- Holds the rear eye of an air cylinder under a gripper's main plate.
- Datum: the plate's underside, directly above the eye's pin. The plate is 16 mm aluminium and can be tapped.
- Pin: 16 mm diameter, level, 130 mm below the plate, with 32 mm between its head and its clip.
- Eye: 21 mm wide, 16 mm in radius round the pin.
- The cylinder lies level, square to the pin, and swings about 6°. Its 75 mm square end starts 32 mm from the pin's axis.
- Force: up to 1,870 N along the cylinder when it pushes, somewhat less when it pulls, at every grip.
- Dusty air, above food sacks.
- 600 needed a year.

The force acts 130 mm below the plate, so this is a short cantilever. At the stem's root, 16 mm down, the moment is 1,870 × 0.114 = 213 N m. A stem 32 mm wide and 40 mm deep along the cylinder takes it at 25 MPa. Half that depth, 20 mm, also stays clear of the cylinder's end when it swings.

I mill the profile from 6061-T6 plate; a weldment would need machining after welding to hold the pin square. The 21.4 mm slot gives the eye 0.2 mm on each side and leaves cheeks of 5.3 mm. It ends 28 mm above the pin, 12 mm clear of the eye. The pin's hole is reamed through both cheeks.

The foot is 90 × 40 × 16 mm, with two M10 screws 68 mm apart. Prying over its 20 mm half-depth loads each with about 6 kN.

The model, in build123d:

```python
"""Cylinder bracket."""

import math
from typing import NamedTuple
from build123d import *

X = Vector(1, 0, 0)
Z = Vector(0, 0, 1)
STOCK = 4  # left on cast faces that are machined
FLAT_CORNER = 25  # left by the face mill
LEAD = 0.8  # lead-in chamfer of bores and shaft ends
PITCH = {3: 0.5, 4: 0.7, 5: 0.8, 6: 1, 8: 1.25, 10: 1.5, 12: 1.75, 16: 2, 20: 2.5, 24: 3}
CLEAR = {3: 3.4, 4: 4.5, 5: 5.5, 6: 6.6, 8: 9, 10: 11, 12: 13.5, 16: 17.5, 20: 22, 24: 26}
GRIP_PLATE = (380, 580, 16)
JAW_Z = -230
LEVER = 85
LEVER_LEAN = 10
RAM_PIN = 16


def polar(r, angle):
    return r * math.cos(math.radians(angle)), r * math.sin(math.radians(angle))


def corners(w, h):
    return [(-w / 2, -h / 2), (w / 2, -h / 2), (w / 2, h / 2), (-w / 2, h / 2)]


def face(at, out):
    """The plane of a face that looks along out."""
    return Plane(at, x_dir=Z if abs(Vector(out).X) > 0.999 else X - Vector(out) * Vector(out).X, z_dir=out)


def outline(points, on=Plane.XY):
    """A sketch through (x, y) or (x, y, corner radius)."""
    with BuildSketch(on) as sketch:
        with BuildLine():
            Polyline([p[:2] for p in points], close=True)
        make_face()
        for x, y, r in (p for p in points if len(p) == 3):
            fillet(sketch.vertices().sort_by_distance((x, y, 0))[0], r)
    return sketch.sketch


def spin(profile, on=Plane.XY, mode=Mode.ADD):
    """Revolves (radius, height) points about a plane's normal."""
    return revolve(outline(profile, Plane(on.origin, on.x_dir, -on.y_dir)), Axis(on.origin, on.z_dir), mode=mode)


class Groove(NamedTuple):
    """A groove in a bore, from the plane outward."""
    on: Plane
    d: float
    width: float
    bore: float


class Seat(NamedTuple):
    """A round machined seat sunk into a face. With no depth it only faces the casting."""
    on: Plane
    d: float
    depth: float = 0
    hole: float = 0  # what the casting leaves open in its floor
    lead: bool = False


class Flat(NamedTuple):
    """An oblong machined face."""
    on: Plane
    w: float
    h: float


class Holes(NamedTuple):
    """A pattern of holes in a face: "drill" or "ream" (through, or with " blind"), "tap", "tap through", or flat-bottomed "sink"."""
    on: Plane
    spots: list
    d: float
    depth: float
    kind: str = "drill"
    fine: float = 0  # the pitch of a fine thread

    @property
    def pitch(self):
        return self.fine or PITCH[self.d]

    def places(self, lift=0):
        return [self.on.location * Pos(x, y, lift) for x, y in self.spots]


MIDDLE = [(0, 0)]


def machine(features):
    """Cuts seats, grooves, flats and holes into the piece that is being built."""
    cutters = []
    for cut in features:
        if isinstance(cut, Seat):
            r, lead = cut.d / 2, LEAD * cut.lead
            mouth = [(r, -lead), (r + lead, 0)] if lead else []
            cutters.append(spin([(0, -cut.depth), (r, -cut.depth), *mouth, (r + lead, STOCK + 1), (0, STOCK + 1)], cut.on, Mode.PRIVATE))
        elif isinstance(cut, Groove):
            cutters.append(spin([(0, 0), (cut.d / 2, 0), (cut.d / 2, cut.width), (0, cut.width)], cut.on, Mode.PRIVATE))
        elif isinstance(cut, Flat):
            cutters.append(extrude(outline([(x, y, FLAT_CORNER) for x, y in corners(cut.w, cut.h)], cut.on), STOCK + 1, dir=cut.on.z_dir, mode=Mode.PRIVATE))
        else:
            core, bottom = (tap_drill(cut.d, cut.fine) / 2, -cut.depth - 2 * cut.pitch) if cut.kind == "tap" else (0, 0)
            floor = [(core, -cut.depth), (core, bottom), (0, bottom)] if core else [(0, -cut.depth - 0.3 * cut.d * (cut.kind == "drill blind"))]
            hole = spin([(0, 1), (cut.d / 2, 1), (cut.d / 2, -cut.depth), *floor], mode=Mode.PRIVATE)
            cutters += [hole.moved(place) for place in cut.places()]
    add(cutters, mode=Mode.SUBTRACT)


def tap_drill(d, fine=0):
    return round(d - (fine or PITCH[d]) + 0.01, 1)


RAM_Z = JAW_Z + round(polar(LEVER, LEVER_LEAN)[0])
BRACKET, BRACKET_FORK, BRACKET_SLOT, BRACKET_SCREWS = (90, 40, 16), (21.4, 32), 48, 68
PLATE_TOP = face((0, 0, 0), Z)
BRACKET_DROP = -GRIP_PLATE[2] - RAM_Z
BRACKET_HOLES = [Holes(PLATE_TOP, [(-BRACKET_SCREWS / 2, 0), (BRACKET_SCREWS / 2, 0)], CLEAR[10], BRACKET[2]),
                 Holes(face((BRACKET_FORK[1] / 2, 0, -BRACKET_DROP), X), MIDDLE, RAM_PIN, BRACKET_FORK[1], "ream")]

(long, wide, foot), (gap, fork) = BRACKET, BRACKET_FORK
with BuildPart() as bracket:
    end = -BRACKET_DROP - wide / 2
    half = [(gap / 2, end + BRACKET_SLOT, 6), (gap / 2, end), (fork / 2, end), (fork / 2, -foot, 8), (long / 2, -foot), (long / 2, 0)]
    extrude(outline(half + [(-p[0], *p[1:]) for p in half[::-1]], Plane.XZ), wide / 2, both=True)
    machine(BRACKET_HOLES)

result = bracket.part
```
